A loose stair beside a machine has two upright legs at its back, and this part ties the two sides together there. The sides are tubes 140 mm high, from 710 to 850 mm above the floor, with their inner faces 585 mm apart. The legs, 40 mm square, stand under them. The top tread hangs between the sides down to 820 mm, right above this part. People of up to 150 kg climb the stair, and one who leans over may push it sideways with 300 N. It stands on a workshop floor and gets moved by hand. 60 are needed a year.

Without a tie at the back, a sideways push would rack the two legs, so the bar has to resist bending at its ends as well as hold the distance. I use square tube 40 x 40 x 3 mm in S355, the legs' own outside size.

With 300 N at about 0.73 m above the floor, each end sees some 110 N m, or about 24 MPa. Placed with its middle at 745 mm, the bar lies wholly within the height of the sides, so it can be welded all round, and 55 mm stay free below the top tread. It is sawn square to 585 mm, has no holes, and is painted with the rest of the stair. A closed tube also has no sharp edge for the hands that carry it.

CAD program (build123d, mm):

```python
"""Stair bar."""

"""A sawn length along x. A hole is (wall, x, across, d): through one wall ("+Y", "-Z", ...) or right through ("Y", "Z")."""

import math
from collections import namedtuple
from build123d import *

PITCH = {3: 0.5, 4: 0.7, 5: 0.8, 6: 1, 8: 1.25, 10: 1.5, 12: 1.75, 14: 2, 16: 2, 20: 2.5, 24: 3}  # ISO 261
CLEAR = {3: 3.2, 4: 4.5, 5: 5.5, 6: 6.6, 8: 9, 10: 11, 12: 13.5, 14: 15.5, 16: 17.5, 20: 22}  # ISO 273
POINT = 0.3  # a drill's point, in diameters
SUNK_HEAD = 17.92  # ISO 10642 M8
Section = namedtuple("Section", "kind w h wall", defaults=(0, 0))  # w across, h high; a round's w is its diameter
STAIR_W = 585
STAIR_LEG = Section("box", 40, 40, 3)
X = (1, 0, 0)
Y = (0, 1, 0)
Z = (0, 0, 1)
UNDER = (Align.CENTER, Align.CENTER, Align.MAX)
CUT = Mode.SUBTRACT


def at(x, y, z, up=Z, along=None):
    """A place whose own z points along up, and whose own x along along."""
    return Location(Plane((x, y, z), x_dir=along or (Y if abs(up[0]) > 0.9 else X), z_dir=up))


def tan(degrees):
    return math.tan(math.radians(degrees))


def tap(place, d, depth):
    """A blind thread, drilled three pitches deeper."""
    core, deep = round(d - PITCH[d], 1), depth + 3 * PITCH[d]
    with Locations(place):
        Cylinder(d / 2, depth, align=UNDER, mode=CUT)
        Cylinder(core / 2, deep, align=UNDER, mode=CUT)
        with Locations((0, 0, -deep)):
            Cone(0, core / 2, POINT * core, align=UNDER, mode=CUT)


section = STAIR_LEG
length = STAIR_W
holes = ()
bevels = (0, 0)
taps = ()
sunk = ()

kind, w, h, wall = section
extra = h * any(bevels)
with BuildPart() as piece:
    with BuildSketch(Plane.YZ.offset(-extra)):
        if kind == "box":
            RectangleRounded(w, h, 2 * wall)
            RectangleRounded(w - 2 * wall, h - 2 * wall, wall, mode=CUT)
        elif kind == "channel":
            Rectangle(w, h, align=(Align.CENTER, Align.MIN))
            with Locations((0, wall)):
                Rectangle(w - 2 * wall, h, align=(Align.CENTER, Align.MIN), mode=CUT)
        elif kind == "rect":
            Rectangle(w, h)
        else:
            Circle(w / 2)
            if wall:
                Circle(w / 2 - wall, mode=CUT)
    extrude(amount=length + 2 * extra)
    if extra:
        split(bisect_by=Plane((0, 0, 0), z_dir=(1, 0, -tan(bevels[0]))))
        split(bisect_by=Plane((length, 0, 0), z_dir=(-1, 0, tan(bevels[1]))))
    for face, x, across, d in holes:
        out = {"+": 1, "-": -1}.get(face[0], 0)
        y, z = out * (w - wall) / 2, wall / 2 if kind == "channel" else out * (h - wall) / 2
        with Locations(at(x, y, across, Y) if face[-1] == "Y" else at(x, across, z)):
            Cylinder(d / 2, 2 * wall if out else 2 * max(w, h), mode=CUT)
    for place, d, depth in taps:
        tap(place, d, depth)
    for x in sunk:
        with Locations((x, 0, wall)):
            CounterSinkHole(CLEAR[8] / 2, SUNK_HEAD / 2, counter_sink_angle=90)

result = piece.part
```
